On the side of a spray gun a screwed stem meters air to the spray pattern, and this part holds and guides that stem in the body, sealed for 2.5 bar. With the face of the body's boss as datum, the body offers an M12 x 1 thread 10 mm deep behind a 12.3 mm counterbore 1.6 mm deep, where an O-ring of 10.5 x 1 mm is to seal; the stem has an M7 x 0.75 thread, a 7.95 mm shank whose O-ring groove sweeps from 0.15 to 3.65 mm outside the face, and a 9 mm clip that must come to a stop 6.5 mm inside it. A knob with a 16.8 mm skirt covers the outside, and its floor comes as close as 5 mm to the face; 8,000 a year.

It is a small nut with one seal outside and another inside, in free-cutting brass for the fine threads. I turn it from 14 mm hexagon bar. The corners measure 16.2 mm, so the knob's skirt turns round them, and a head 4.5 mm high leaves 0.5 mm under the knob's floor.

The M12 nose is 6.5 mm long, so that its end is the stop for the stem's clip. The relief under the head does a second job: at 10.7 mm diameter it leaves 0.8 mm to the counterbore, which squeezes the 1 mm O-ring by 20%.

Inside, a smooth 8 mm bore runs from the mouth to 1.3 mm below the boss face, so the stem's O-ring stays in it over the whole travel. A small chamfer leads the ring in. The remaining 5.2 mm is tapped M7 x 0.75, about seven turns of thread.

The part in CadQuery (millimetres):

```python
"""Fan housing."""

from math import cos, radians
import cadquery as cq

FAN_M = (12, 1)
STEM_M = (7, 0.75)
SPIGOT = 8
FAN_AF, FAN_HEX, FAN_NOSE, FAN_GLAND = 14, 4.5, 6.5, 1.3


def turned(*corners):
    """Revolves corners (diameter, z) about the Z axis."""
    points = [(d / 2, z) for d, z in corners]
    return cq.Workplane("XZ").polyline(points).close().revolve(360, (0, 0, 0), (0, 1, 0))


def hexagon(across, start, length):
    return (
        cq.Workplane("XY")
        .workplane(offset=start)
        .polygon(6, across / cos(radians(30)))
        .extrude(length)
    )


def gland(root, length):
    """A threaded nose on the shoulder z = 0, from its relief to its chamfered end."""
    d, pitch = root
    way, low, relief = length / abs(length), d - 1.3 * pitch, max(1.5 * pitch, 1.5)
    return [(low, 0), (low, way * relief), (d, way * relief), (d, length - way * 0.65 * pitch), (low, length)]


body = turned(
    (0, FAN_HEX), (13.6, FAN_HEX), (17, FAN_HEX - 1), (17, 0), *gland(FAN_M, -FAN_NOSE), (0, -FAN_NOSE)
)
bore = turned(
    (0, FAN_HEX), (SPIGOT + 0.6, FAN_HEX), (SPIGOT, FAN_HEX - 0.6), (SPIGOT, -FAN_GLAND), (0, -FAN_GLAND)
)

result = (
    body.intersect(hexagon(FAN_AF, -FAN_NOSE, 20))
    .cut(bore)
    .faces(">Z")
    .workplane(origin=(0, 0, 0))
    .hole(STEM_M[0])
)
```
